This conductor takes one phase, 144 A at 400 V, from a knife switch down to its busbar on a panel inside an outdoor cabinet. From the upper fixing, an M10 bolt into a standoff that also clamps the switch's copper foot, the lower M8 bolt is 340 mm straight down, where a 25 mm round spacer carries the current 15 mm back to the busbar. On the way the conductor threads two current transformers, 38 to 68 and 99 to 129 mm down, with windows of 30.5 × 10.5 mm, and crosses three other bars whose faces lie 15 mm behind its own back face. Yearly need: 300.

Everything lies in one plane, so a straight flat bar does the job, and it can be pushed through the transformers' windows from above. Aluminium 1350 of 30 × 5 mm fills the window's width with 0.5 mm to spare. It carries 144/150 = 0.96 A/mm², low enough to run cool in a closed cabinet.

The bar is sawn to 370 mm, 15 mm past each bolt. An 11 mm hole takes the M10 above and a 9 mm hole the M8 below, 340 mm apart, both drilled in a jig. Having no bends, it keeps the full 15 mm of air to the bars it crosses. It is tinned all over, because bare aluminium grows a poorly conducting skin and would corrode against the copper foot.

The model, in OpenSCAD:

```openscad
// Dropper L3. x runs down from the upper bolt's axis, z forward from the bar's back face.

$fn = 96;

bar_w = 30;
bar_t = 5;
clear_m8 = 9;
clear_m10 = 11;
bus_z = [840, 780, 720, 660];
pivot_z = 1000;
eps = 0.01;

// drilled: [diameter, places along the bar]
module flat_bar(xs, drilled = [], w = bar_w, t = bar_t) {
    difference() {
        translate([xs[0], -w / 2, 0])
            cube([xs[1] - xs[0], w, t]);
        for (hole = drilled, x = hole[1])
            translate([x, 0, -eps])
                cylinder(d = hole[0], h = t + 2 * eps);
    }
}

phase = 3;

drop = pivot_z - bus_z[phase];

flat_bar([-bar_w / 2, drop + bar_w / 2], [[clear_m10, [0]], [clear_m8, [drop]]]);
```
